- Clamps a microplate in its nest by spring, and is opened by the carrier's motion as it runs out to the user.
- Datum: nest middle and floor; x right, y back.
- Pivot: shoulder screw 4 mm thick and 6 mm long at x 60, y 58, with a 0.5 mm shim under the arm.
- Plate: 127.76 x 85.48 mm, corner radius 3 mm, flange 2.41 mm high. Pushed at its rear left corner, it must seat on front and right stops, at y -43.1 and x 64.2. Grip: 5 N or more.
- Spring: at x 0, 17 mm free, 1.9 N/mm, rear end fixed at y 73. It sits in a bar from y 67 to 78, x -76 to 66.
- Opener: a fixed guide, x -106 to -126. Its rear face arrives at y 99 as the carrier stops.
- The carrier passes an opening at x ±101.
- Nest posts: 6 mm high, back to y 48.1. The rear left corner is open: the posts beside it end at x -58 and y 33.
- Wiped with ethanol; 150 a year.

No powered clamp is needed: the spring shuts the arm, and the guide opens it only at the loading position. The arm is cut by laser from 5 mm stainless 304, which bears wiping with ethanol, and its 4 mm pivot hole is reamed.

- **Pushing face:** when shut it pushes at 30° to the plate's long side, so one push seats the plate both to the right and to the front.
- **Grip:** shut, the spring is squeezed 4 mm and gives 7.6 N. About the pivot, 7.6 N x 60 mm / 76 mm = 6 N at the corner.
- **Hook:** a leg at x -84 to -92 passes the bar and the opening, then turns out to x -116 and overlaps the guide by 10 mm. Over the last 6 mm of travel the guide swings the arm 1.9° open.
- **Thickness:** 5 mm leaves 0.5 mm of play on the shoulder, so the arm swings freely.
- **Beam:** 8 mm wide. The hook's 4 N x 111 mm / 53 mm³ gives 8 MPa.

The model, in build123d:

```python
"""Gripper arm, drawn open. x and y are from the nest's middle; z = 0 is the arm's underside, which lies on the shim, not the nest's floor."""

from build123d import *

WALL = 4
BOSS_H = 15
SHEET = 2
FRONT = WALL + BOSS_H + SHEET
PLATE = (127.76, 85.48, 14.35)
NEST = (128.4, 86.2)
PLATE_R = 3
PUSH_ANGLE = 30
SOURCE_OUT = -70
BAR_Y = 67
ARM_T = 5
ARM_SWING = 1.9
ARM_PIVOT = (60, 58)
SEAT_GAP = 5
GUIDE_X = (106, 126)
GUIDE_T = 8
UP = (0, 0, 1)
CUT = Mode.SUBTRACT


def seats(out, points):
    """Places on a face, with z pointing out of it."""
    return [Plane(p, z_dir=out).location for p in points]


def level(z, points, out=UP):
    return seats(out, [(x, y, z) for x, y in points])


def drill(spots, d, depth):
    with Locations(*spots):
        Cylinder(d / 2, depth, align=(Align.CENTER, Align.CENTER, Align.MAX), mode=CUT)


def profile(points, radius, z, plane=Plane.XY):
    with BuildSketch(plane.offset(z[0])) as outline:
        Polygon(*points, align=None)
        if radius:
            fillet(outline.vertices(), radius)
    extrude(outline.sketch, z[1] - z[0], dir=plane.z_dir)


def seated(under):
    """The middle of a plate that lies against the front and right posts, or so far under them."""
    return Vector((NEST[0] - PLATE[0]) / 2 + under, (PLATE[1] - NEST[1]) / 2 - under)


def pusher(plate):
    """The two ends of the face that bears on a plate's rear left corner."""
    push = Vector(1, 0).rotate(Axis.Z, -PUSH_ANGLE)
    touch = plate + (PLATE_R - PLATE[0] / 2, PLATE[1] / 2 - PLATE_R) - push * PLATE_R
    return [touch + push.rotate(Axis.Z, 90) * k for k in (-4.5, 4.5)]


SOURCE_SEAT = seated(0)
HOOK_Y = FRONT + GUIDE_T - SOURCE_OUT

back, hook = BAR_Y - SEAT_GAP, -GUIDE_X[0] - 10
a, b = ((v - ARM_PIVOT).rotate(Axis.Z, -ARM_SWING) + ARM_PIVOT for v in pusher(SOURCE_SEAT))
with BuildPart() as p:
    profile([(ARM_PIVOT[0] + 6, back - 9), (ARM_PIVOT[0] + 6, back + 1), (20, back + 1), (10, back), (-84, back), (-84, HOOK_Y + 8), (hook, HOOK_Y + 8),
             (hook, HOOK_Y), (-92, HOOK_Y), (-92, back - 8), (a.X - 6, back - 8), (a.X - 6, a.Y), (a.X, a.Y), (b.X, b.Y), (b.X, back - 8)], 2, (0, ARM_T))
    drill(level(ARM_T, [ARM_PIVOT]), 4, ARM_T)

result = p.part
```
